This is the underside of a 35 mm square folding quadcopter, 200,000 a year; it meets the upper shell at z 18 mm (heights from the floor, x and y from the centre), whose 3.4 mm posts at x, y ±18 end at z 13.4 and take 1.4 x 5 mm screws from below. Round each post an 8.8 mm hub, underside at z 12.35, swings a 5.4 mm beam 117° anticlockwise from the diagonal, and its sprung bump, 5.15 mm from the axis at 192° from the beam, must find a hold at both ends. A 20 x 27 x 7 mm pouch cell, centred at y 2.15 with its underside at z 10.8, goes in from below and must survive 1 m falls, held by a hatch whose four hooks slide 2.6 mm; above lie a board at z 19.6, with a switch at (13.1, 0) and 3 mm lamps at (±10.3, -14.4) and (-14.2, 8.1), and a camera at z 18 in front. Two screws hold the board from below at (6.6, -12.7) and (-5.2, 12.6), with 2.7 mm heads that reach down to z 18.45; a 14 x 24 mm foam pad, squeezed to 0.7 mm, lies on the cell. Each motor's two 0.5 mm leads pass from the hub into the body by a 2.2 mm gate in the upper shell, where they must be clamped. The battery's pigtail, two 1 mm leads with a socket, comes down from the board at (-11.75, -2.35) and must get out to the hatch.

Moulded ABS with 0.95 mm walls gives a stiff tray that one mould forms with all its openings.

Under each post stands a 4.3 mm cup, which takes the screw's pull and is the hub's lower journal. A half shroud on the side away from the swing is the beam's stop. Its faces lean 3°, because the mould's halves shut on each other there.

For the bump there are two notches: a 45° flank that wedges the open arm on its stop, and an 8° ramp for the folded one, since the bump would lock on a steep flank as the arm opens. Behind the ramp the wall is down to about 0.45 mm.

The cell has its own walls and a 0.9 mm roof, which keep it off the board. The roof's thick edges, 0.35 mm above the cell, catch it in a fall. Round the board's rear screw the roof is open, and only the foam pad lies between the steel head and the pouch; the thick edges stop the cell 0.3 mm short of the head, so the pad must not be left out. Holes in the belly let out the switch's knob and the lamps' light.

The part in CadQuery (millimetres):

```python
"""Lower shell."""

import math
import cadquery as cq

PIVOT = 18  # the fold axes stand at +-PIVOT in x and y
FOLD = 117  # swing of an arm, anticlockwise from the diagonal
PIVOT_R = PIVOT * math.sqrt(2)
WALL = 0.95
DRAFT = 0.6
SHUT_OFF = 3  # the lean of the lower shell's stops and window, where the mould's halves shut on each other
INSIDE_R, SHROUD_FOOT_R = 0.5, 0.3  # the lower shell's inside corners, and the one that a hub runs in
SEAM = 18
HALF = 17.5
CHINE_Z = 15.4
BELLY_Z, BELLY_X, BELLY_Y = 10.8, 13.2, 14.65
KEEL_HALF, KEEL_FROM, KEEL_RISE = 3, 16, 0.3  # from the belly up to each pivot
LOCATORS, LOCATOR_W, LOCATOR_UP = {0: [0], 90: [-10.6, 10.6], 180: [0], 270: [-6.2, 6.2]}, 1, 0.8  # places along each side
INLET, INLET_X, INLET_Y = (2.8, 1), 14.6, (3.2, 5.2)  # air slots in the belly's slopes
CAP_R = 5.5
CAP_Z = 20.5
FLANGE_R = 6.2
BAND_Z = 15.2
BOSS_Z, BOSS_TOP = 11.2, 12.2
HUB_R = 4.4
HUB_GAP = 0.2
POST_END = 13.4
CUP_R, HEAD_ROOM_R = 2.15, 1.5
WIRE_GATE, LEAD_PINCH = 2.2, 0.04  # the leads' way into the body, and how far the lower shell's tongue squeezes them there
BUMP_AT, BUMP_R, BUMP_DEPTH, BUMP_Z, BUMP_LEAD = 192, 0.6, 0.55, 13.6, 1.2  # detent
RAMP, PRELOAD = 45, 0.3  # the open notch's flank, and how far it bends the finger: 3.4 N mm hold the arm on its stop and 7.5 fold it
FOLDED_RAMP, FOLDED_PRELOAD = 8, 0.15  # the slope of the folded notch's floor, and how far it bends the finger at the stop
FOLDED_NOTCH = (-50, 0, 8)  # its start, the bump's seat and its end, in degrees round the hub
CLEAR_D = 1.6
HEAD_D, HEAD_H = 2.7, 1.15
ARM_SEAM = 17.1
BEAM_HALF, BEAM_Z, BEAM_DRAFT, BEAM_EDGE_R = 2.7, 12.8, 2, 0.25
HOOD_Y = -16.4
RING_R, RING_Y, LIP_R, LIP_Y, EYE_R = 4.8, -18.4, 4.2, -19, 3.35
HEAD_Y = HOOD_Y + WALL + 0.1  # front of the camera head's square base
BEZEL_RIM_R, BEZEL_RIM_T = 3.7, 0.8
CELL = (20, 27, 7)  # a 702025 pouch with its protection board folded over the front end
CELL_Y, BAY_GAP = 2.15, 0.25
PAD_T = 0.7  # the foam between the cell and the roof, squeezed
ROOF_T, ROOF_END, ROOF_GAP = 0.9, 14.5, 0.2  # the bay's roof, its rear edge, and the air between it and the board
SHELF_X, SHELF_DROP = 7.2, 0.35  # the roof's thick edges, on which the cell lands in a crash
HATCH_T, HATCH_SLIDE, HATCH_PLAY = 0.9, 2.6, 0.15  # it slides aft to open
HOOKS = [(1, -8.5), (1, 10), (-1, -9.8), (-1, 10)]  # side and y: unevenly spaced, so that the hatch fits one way only
HOOK_L, HOOK_T, HOOK_OUT, HOOK_LIFT = 2.4, 0.85, 0.85, 0.05
TONGUE_W = 10
CATCH = 0.6
PIGTAIL_AT = (-11.75, -2.35)
PIGTAIL_WINDOW = (-5.25, 2.25)  # front and rear edge of the socket's way into the bay
BOARD_HOLES = [(6.6, -12.7), (-5.2, 12.6)]
BOARD_RESTS = (18.6, 21)
SWITCH_AT = (13.1, 0)
KNOB = 1.5
SWITCH_THROW = 2
SOCKET_BODY = (4.2, 4.5, 1.55)
SOCKET_X, SOCKET_Y = 12.9, {"rear left": 7.2, "rear right": 2.9, "front right": -7.2, "front left": -7.2}
FRONT_LIGHTS, REAR_LIGHT = [(-10.3, -14.4), (10.3, -14.4)], (-14.2, 8.1)
LIGHT_D = 3
HEADERS, HEADER_PITCH = [(7.9, -6.2), (-7.9, 6.2)], 1.27  # the two strips of three pins that the video board stands on
LEAD_D = 0.5
CELL_LEAD_D = 1
SLOPE = math.tan(math.radians(DRAFT))
BEARING_R = HUB_R + HUB_GAP
STOP_Z = BEAM_Z + BEAM_EDGE_R  # the beam's lower edge meets the leaning stops here
STOP_HALF = BEAM_HALF - (ARM_SEAM - STOP_Z) * math.tan(math.radians(BEAM_DRAFT)) + (SEAM - STOP_Z) * math.tan(math.radians(SHUT_OFF))  # at the seam
BUMP_PITCH_R = BEARING_R + BUMP_DEPTH - BUMP_R
NOTCH_Z = BUMP_Z - 0.2
BAY = (CELL[0] + 2 * BAY_GAP, CELL[1] + 2 * BAY_GAP)
BAY_X, BAY_FRONT, BAY_REAR, FLOOR_Z = BAY[0] / 2, CELL_Y - BAY[1] / 2, CELL_Y + BAY[1] / 2, BELLY_Z + WALL
ROOF_Z = BELLY_Z + CELL[2] + PAD_T
BOARD_Z = ROOF_Z + ROOF_T + ROOF_GAP
HOOK_X, HOOK_Z = BAY_X + 0.05 + HOOK_T, FLOOR_Z + HOOK_LIFT  # a hook's outer face, and the underside of its barb
TRACK_X = BAY_X + WALL + 0.05  # the edge of the floor that a hook slides over
SOCKET_AT = {corner: (SOCKET_X if "left" in corner else -SOCKET_X, y) for corner, y in SOCKET_Y.items()}


def polar(r, angle):
    return (r * math.cos(math.radians(angle)), r * math.sin(math.radians(angle)))


def at_pivots(part):
    """A part at each of the four fold axes, x pointing outward along the diagonal."""
    return cq.Workplane("XY").polarArray(PIVOT_R, 45, 360, 4).eachpoint(lambda place: part.val().moved(place))


def copies(part, points):
    """A part at each of these points."""
    return cq.Workplane("XY").pushPoints(points).eachpoint(lambda place: part.val().moved(place))


def level(z):
    return cq.Workplane("XY", origin=(0, 0, z))


def sector(r, start, end):
    return cq.Sketch().arc((0, 0), r, start, end - start).segment((0, 0)).close().assemble()


def turned(*points):
    """A solid of revolution about z through (radius, z) points."""
    return cq.Workplane("XZ").polyline(points).close().revolve(360, (0, 0, 0), (0, 1, 0))


def peg(r, z0, z1, draft=DRAFT):
    """A round boss or bore that narrows from z0 to z1."""
    return turned((0, z0), (r, z0), (r - abs(z1 - z0) * math.tan(math.radians(draft)), z1), (0, z1))


def prism(sketch, z0, z1, draft=0.0):
    """A plan drawn out from z0 to z1; it narrows by the draft."""
    return level(z0).placeSketch(sketch).extrude(z1 - z0, taper=draft)


def block(x0, x1, y0, y1, z0, z1, draft=0.0):
    """A rib or pocket that narrows from z0 to z1."""
    return (
        cq.Workplane("XY", origin=((x0 + x1) / 2, (y0 + y1) / 2, z0))
        .rect(abs(x1 - x0), abs(y1 - y0))
        .extrude(z1 - z0, taper=draft)
    )


def pyramid(side_x, side_y):
    """The solid that has these half profiles, (half width, z), across x and across y."""
    across_x, across_y = [
        cq.Workplane(plane).polyline([*side, *[(-w, z) for w, z in reversed(side)]]).close().extrude(2 * HALF, both=True)
        for plane, side in (("XZ", side_x), ("YZ", side_y))
    ]
    return across_x.intersect(across_y)


def beam_sweep(half):
    """What a beam of this half width sweeps round its pivot, from the open stop to the folded one."""
    reach = 12
    shut = polar(math.hypot(reach, half), FOLD + math.degrees(math.atan2(half, reach)))
    return cq.Sketch().polygon([(0, -half), (reach, -half), (reach, reach), shut, polar(half, FOLD + 90), (0, -half)])


def swing_room(z0, z1, draft=0.0, grow=0.0):
    """The room of an arm's beam and hub; it narrows from z0 to z1."""
    return prism(beam_sweep(BEAM_HALF + grow), z0, z1, draft).union(peg(BEARING_R + grow, z0, z1, draft))


def nose_ring(side):
    """Half of the stepped ring round the lens: side 1 above the seam, -1 below."""
    return (
        level(SEAM)
        .polyline([(0, HOOD_Y + 0.5), (RING_R, HOOD_Y + 0.5), (RING_R, RING_Y + 0.2), (RING_R - 0.2, RING_Y), (LIP_R, RING_Y),
                   (LIP_R, LIP_Y + 0.2), (LIP_R - 0.2, LIP_Y), (0, LIP_Y)])
        .close()
        .revolve(180, (0, 0, 0), (0, -side, 0))
    )


def eye():
    """The bore for the bezel and the groove for its rim."""
    base = cq.Workplane("XZ", origin=(0, HEAD_Y + 0.5, SEAM))
    bore = base.circle(EYE_R).extrude(5)
    return bore.union(base.circle(BEZEL_RIM_R + 0.1).extrude(BEZEL_RIM_T + 0.55, combine=False))


def tub(inset):
    """The tray with its sloping belly and four keels; inset by the wall, the room in it."""
    k = inset
    rim = [(HALF - k, SEAM + k), (HALF - k - 0.05, CHINE_Z + 0.4 * k)]
    corners = [
        cq.Vector(KEEL_FROM - 4, s * (KEEL_HALF - 0.6 * k + w), BOSS_Z + k - 4 * KEEL_RISE + h)
        for s, w, h in ((-1, 0, 0), (1, 0, 0), (1, 4, 8), (-1, 4, 8))
    ]
    section = cq.Face.makeFromWires(cq.Wire.makePolygon(corners, close=True))
    if inset:
        section = section.fillet2D(INSIDE_R, cq.Workplane(obj=section).vertices("<Z").vals())
    length = PIVOT_R - KEEL_FROM + 4
    keel = cq.Workplane(obj=cq.Solid.extrudeLinear(section, cq.Vector(length, 0, length * KEEL_RISE)))

    body = pyramid(rim + [(BELLY_X - 0.45 * k, BELLY_Z + k)], rim + [(BELLY_Y - 0.6 * k, BELLY_Z + k)])
    if inset:
        body = body.faces("<Z").edges().fillet(INSIDE_R)
    for turn in (45, 135, 225, 315):
        body = body.union(keel.rotate((0, 0, 0), (0, 0, 1), turn))
    walls = rim + [(rim[1][0] - 0.1, BELLY_Z + k)]
    return body.intersect(pyramid(walls, walls))


def lower_lobe():
    """Boss, half shroud and band round one pivot."""
    boss = peg(CAP_R, SEAM, BOSS_Z).faces("<Z").edges().fillet(0.25)
    return boss.union(prism(sector(FLANGE_R - 0.1, 195, 360), SEAM, BAND_Z, DRAFT))


def folded_notch():
    """A long, flat ramp: the finger leads as the arm opens, and would lock on a steep flank."""
    seat = BEARING_R + BUMP_DEPTH - FOLDED_PRELOAD + (SEAM - BUMP_Z - BUMP_LEAD) * SLOPE  # at the seam
    rise = BEARING_R * math.tan(math.radians(FOLDED_RAMP))
    ramp = [polar(seat + rise * math.radians(angle), BUMP_AT + FOLD + angle) for angle in FOLDED_NOTCH]
    return cq.Sketch().arc(*ramp).segment((0, 0)).close().assemble().vertices(">X").fillet(INSIDE_R).reset()


def lower_swing():
    """The arm's room in the lower shell, with the detent's two notches: one whose flank wedges the open arm against its stop, and a ramp for the folded arm."""
    beam = prism(beam_sweep(STOP_HALF), SEAM, BOSS_TOP, SHUT_OFF).faces("<Z").edges().fillet(SHROUD_FOOT_R)
    hub = peg(BEARING_R, SEAM, BOSS_TOP).faces("<Z").edges().fillet(SHROUD_FOOT_R)
    open_notch = (
        prism(cq.Sketch().rect(2 * BUMP_R, 2 * BUMP_R + 0.1).vertices().fillet(0.3).reset(), SEAM, NOTCH_Z)
        .translate((-PRELOAD, 0, 0))
        .rotate((0, 0, 0), (0, 0, 1), BUMP_AT + RAMP)
        .translate((*polar(BUMP_PITCH_R, BUMP_AT), 0))
    )
    return beam.union(hub).union(open_notch).union(prism(folded_notch(), SEAM, NOTCH_Z, DRAFT))


def lower_skin():
    return (
        tub(0)
        .union(block(-BAY_X - WALL, BAY_X + WALL, 0, BAY_REAR + WALL, CHINE_Z, BELLY_Z, DRAFT))  # the bay's rear end stands out of the slope, to take the cell's full length
        .union(at_pivots(lower_lobe()))
        .cut(at_pivots(lower_swing()))
        .union(nose_ring(-1))
    )


def lower_room():
    return tub(WALL).cut(at_pivots(swing_room(BELLY_Z, SEAM + 2, DRAFT, WALL + 0.08))).union(eye())


def hook_track(y):
    """Front and rear end of the way on which a hook slides."""
    return y - HOOK_L / 2, y + HOOK_L / 2 + HATCH_SLIDE + HATCH_PLAY


def bay_foot():
    """The fillet between the bay's walls and the floor; it leaves the hooks' tracks free."""
    r = INSIDE_R
    foot = (
        block(-BAY_X - WALL, BAY_X + WALL, BAY_FRONT - WALL, HALF, BELLY_Z, FLOOR_Z + 2 * r, DRAFT)
        .union(block(-BAY_X - WALL - 2 * r, BAY_X + WALL + 2 * r, BAY_FRONT - WALL - 2 * r, HALF + 2 * r, BELLY_Z, FLOOR_Z))
        .edges(cq.selectors.BoxSelector(
            (-BAY_X - WALL - r, BAY_FRONT - WALL - r, FLOOR_Z - 0.1),
            (BAY_X + WALL + r, HALF + r, FLOOR_Z + 0.1),
            boundingbox=True,
        ))
        .fillet(r)
    )
    for side, y in HOOKS:
        foot = foot.cut(block(side * BAY_X, side * HALF, *hook_track(y), FLOOR_Z, CHINE_Z))
    return foot


def pigtail_window():
    """The socket is passed flat through here into the bay; at its sill, it just opens the wall."""
    inner = 0.1 - BAY_X + (BOARD_Z - FLOOR_Z) * math.tan(math.radians(SHUT_OFF))
    return block(-BAY_X - WALL - 2 * INSIDE_R, inner, *PIGTAIL_WINDOW, BOARD_Z, FLOOR_Z, SHUT_OFF)


def bay_box():
    """Walls and roof between the pouch and the board; the roof is open round the rear screw's head, which only foam keeps off the pouch. The front wall also backs the camera head."""
    rests = [(i * BOARD_RESTS[0] / 2, CELL_Y / 2 + j * BOARD_RESTS[1] / 2) for i in (-1, 1) for j in (-1, 1)]
    x, y = SOCKET_BODY[0] / 2 + 0.15, SOCKET_BODY[1] / 2 + 0.2
    return (
        block(-BAY_X - WALL, BAY_X + WALL, BAY_FRONT - WALL, BAY_REAR + WALL, BELLY_Z, ROOF_Z + ROOF_T, DRAFT)
        .faces(">Z").edges().chamfer(0.4)
        .union(bay_foot())
        .cut(block(-HALF, HALF, ROOF_END, HALF, SEAM, BOARD_Z))
        .intersect(tub(WALL / 2).union(block(-HALF, HALF, -HALF, HALF, SEAM, BOARD_Z)))
        .union(copies(peg(0.9, ROOF_Z + 0.1, BOARD_Z - 0.03), rests))  # the board's corners lie on these
        .cut(copies(peg(HEAD_D / 2 + 0.25, BOARD_Z, BOARD_Z - HEAD_H - 0.15), BOARD_HOLES))
        .cut(copies(block(-HEAD_D / 2, HEAD_D / 2, 0, HALF, BOARD_Z, ROOF_Z - 0.2), BOARD_HOLES[1:]))
        .cut(copies(block(-x, x, -y, y, BOARD_Z, BOARD_Z - SOCKET_BODY[2] - 0.15), list(SOCKET_AT.values())))
        # room for the pins' ends
        .cut(copies(block(-0.7, 0.7, -1.7 * HEADER_PITCH, 1.7 * HEADER_PITCH, BOARD_Z, ROOF_Z + ROOF_T - SHELF_DROP), HEADERS))
        .cut(pigtail_window())
    )


def bay_room():
    """The cell's room, with the tracks for the hatch's hooks and the seat for its catch."""
    plan = cq.Sketch().push([(0, CELL_Y)]).rect(*BAY).reset().vertices().fillet(0.8).reset()
    # open above, behind the roof
    room = prism(plan, BELLY_Z, SEAM, DRAFT).intersect(block(-HALF, HALF, ROOF_END, HALF, BELLY_Z, SEAM))
    for top, span in ((ROOF_Z - SHELF_DROP, HALF), (ROOF_Z, SHELF_X)):  # under the shelves, and between them
        vault = prism(plan, BELLY_Z, top, DRAFT).faces(">Z").edges().fillet(INSIDE_R)
        room = room.union(vault.intersect(block(-span, span, -HALF, ROOF_END, BELLY_Z, top)))
    for side, y in HOOKS:
        room = room.union(block(side * (BAY_X - 1), side * TRACK_X, *hook_track(y), BELLY_Z, HOOK_Z + HATCH_T + HATCH_PLAY))
    catch = (
        cq.Workplane("YZ")
        .polyline([(BAY_REAR - 0.3, BELLY_Z), (BAY_REAR + CATCH, BELLY_Z), (BAY_REAR - 0.3, BELLY_Z + CATCH + 0.3)])
        .close()
        .extrude(TONGUE_W / 2 + HATCH_PLAY, both=True)
    )
    return room.union(catch)


def belly_openings():
    """The hooks' ways in, the slot that grips the pigtail, the switch's slot, the lamps' holes and the air inlets."""
    floor_holes = (
        level(BELLY_Z - 1)
        .pushPoints([(side * HOOK_X, y + HATCH_SLIDE) for side, y in HOOKS])
        .rect(2 * (HOOK_OUT + HATCH_PLAY), HOOK_L + 2 * HATCH_PLAY)
        .moveTo(-BAY_X, PIGTAIL_AT[1])
        .rect(3.4 * CELL_LEAD_D, 2 * CELL_LEAD_D - LEAD_PINCH)
        .extrude(WALL + 1.2)
    )
    slope_holes = (
        level(BELLY_Z - 1)
        .moveTo(*SWITCH_AT)
        .rect(KNOB + 0.4, KNOB + SWITCH_THROW + 0.6)
        .pushPoints([*FRONT_LIGHTS, REAR_LIGHT])
        .circle(LIGHT_D / 2 + 0.2)
        .pushPoints([(i * INLET_X, j * y) for y in INLET_Y for i in (-1, 1) for j in (-1, 1)])
        .slot2D(*INLET)
        .extrude(CHINE_Z - BELLY_Z + 1)
    )
    return floor_holes.union(slope_holes)


def head_room():
    return peg(HEAD_ROOM_R, BOSS_Z, POST_END - WALL, 2)


def lead_tongue():
    """Rises into the upper shell's gate and clamps the motor's leads there, so that folding doesn't work on their plug."""
    return (
        block(-CAP_R - 0.65, -BEARING_R - BUMP_DEPTH, 0.1 - WIRE_GATE / 2, WIRE_GATE / 2 - 0.1, BOSS_TOP + 0.7, CAP_Z - LEAD_D + LEAD_PINCH, DRAFT)
        .faces(">Z").edges().fillet(0.25)
    )


def make_lower_shell():
    # the cup that the post stands on and the screw's head lies in
    cup = turned((0, BOSS_TOP - 0.1), (CUP_R, BOSS_TOP - 0.1), (CUP_R, POST_END - 0.3), (CUP_R - 0.3, POST_END), (0, POST_END))
    shell = (
        lower_skin()
        .cut(lower_room())
        .union(at_pivots(cup))
        .cut(at_pivots(head_room()))
        .cut(at_pivots(peg(CLEAR_D / 2, BOSS_Z, POST_END, 0)))
        .union(at_pivots(lead_tongue()))
    )
    # ribs that rise into the upper shell
    rib = block(HALF - WALL - 1, HALF - WALL - 0.08, -LOCATOR_W / 2, LOCATOR_W / 2, CHINE_Z - 0.6, SEAM + LOCATOR_UP, DRAFT).union(
        block(HALF - WALL - 0.5, HALF - WALL + 0.2, -LOCATOR_W / 2, LOCATOR_W / 2, CHINE_Z - 0.1, SEAM, DRAFT)
    )
    for turn, places in LOCATORS.items():
        for y in places:
            shell = shell.union(rib.translate((0, y, 0)).rotate((0, 0, 0), (0, 0, 1), turn))
    return shell.union(bay_box()).cut(bay_room()).cut(belly_openings())


result = make_lower_shell()
```
